The screw of a folding corkscrew is 2.8 mm steel wire, hardened after joining. It needs a root that pivots in the handle and clicks into place both shut and square to the handle.

Origin at the pivot, tool shut, x toward the belly, y toward the head. The pivot pin is 3.2 mm across, between plates 3.1 mm apart. The wire runs down from the pivot, leaning 7.7° toward the back, and can start 7.6 mm from it. A spring bears on the back of your part. Free, its face stands 2.9 mm from the pivot, square to a line 12° headward of straight back. Its rate is about 98 N/mm, and it may be pressed with up to 170 N. We want at least 40 N at rest.

Proof pull is 675 N, besides the twist of screwing in. Greased but damp. 200,000 a year.

The click needs flats and the pull needs a strong eye, so the root is a plate, 3 mm thick to leave 0.05 mm a side between the plates. The flats lie 3.5 mm from the pivot, which lifts the spring 0.6 mm and gives about 59 N. The corners are rounded to 1.3 mm and pass at 4.4 mm, for about 148 N. The side flat stands 4° off the spring's face, so the spring keeps turning the worm shut. The square end gives the second rest.

The 3.3 mm eye has 1.85 mm of metal either side. Across the plate its section modulus is 5.5 mm³, against 2.2 for the wire, so the root is not the weak place in twisting or side loads.

The fork is 6 mm deep, with a 2.85 mm slot. The wire lies 5.4 mm in it, but the slot's mouth is rounded to 0.6 mm, which leaves four grooves of 4.8 mm to laser-weld: 675/(4 × 4.8) = 35 N per mm of weld. Stainless 420 is blanked, drilled, slotted by milling and tumbled, then hardened with the wire, so both have one hardness.

The part in FreeCAD (millimetres):

```python
"""Worm tang."""

import math

import FreeCAD as App
import Part
from FreeCAD import Vector

PLAY = 0.1
JOURNAL_D = 3.2
CORNER_R = 0.6
WIRE = 2.8
SHANK_LEAN = 7.7
CAM, CAM_R = 3.5, 1.3  # the detent flats lie so far from the pivot, and their corners are so round
TANG_T, TANG_LENGTH, FORK_W, FORK_DEPTH = 3, 13, 6.4, 6


def rounded(corners):
    points = [Vector(x, y, -TANG_T / 2) for x, y, _ in corners]
    arcs = []
    for i, (_, _, r) in enumerate(corners):
        corner = points[i]
        back = (points[i - 1] - corner).normalize()
        ahead = (points[(i + 1) % len(points)] - corner).normalize()
        half_angle = back.getAngle(ahead) / 2
        setback = r / math.tan(half_angle)
        start = corner + back * setback
        middle = corner + (back + ahead).normalize() * (r / math.sin(half_angle) - r)
        end = corner + ahead * setback
        arcs.append((start, middle, end))
    edges = []
    for i, (start, middle, end) in enumerate(arcs):
        edges.append(Part.LineSegment(arcs[i - 1][2], start).toShape())
        edges.append(Part.Arc(start, middle, end).toShape())
    return Part.Face(Part.Wire(edges))


def tang_blank():
    side = [(CAM, CAM, CAM_R), (CAM, -CAM, TANG_LENGTH), (FORK_W / 2, -TANG_LENGTH, CORNER_R), ((WIRE + PLAY / 2) / 2, -TANG_LENGTH, CORNER_R),
            ((WIRE + PLAY / 2) / 2, FORK_DEPTH - TANG_LENGTH, CORNER_R)]
    return rounded([(sign * x, y, r) for sign in (1, -1) for x, y, r in side[::sign]])


tang = tang_blank().extrude(Vector(0, 0, TANG_T))
bore = Part.makeCylinder((JOURNAL_D + PLAY) / 2, TANG_T + 2, Vector(0, 0, -TANG_T / 2 - 1))
tang = tang.cut(bore).rotated(Vector(0, 0, 0), Vector(0, 0, 1), -SHANK_LEAN)

result = tang
Part.show(result)
```
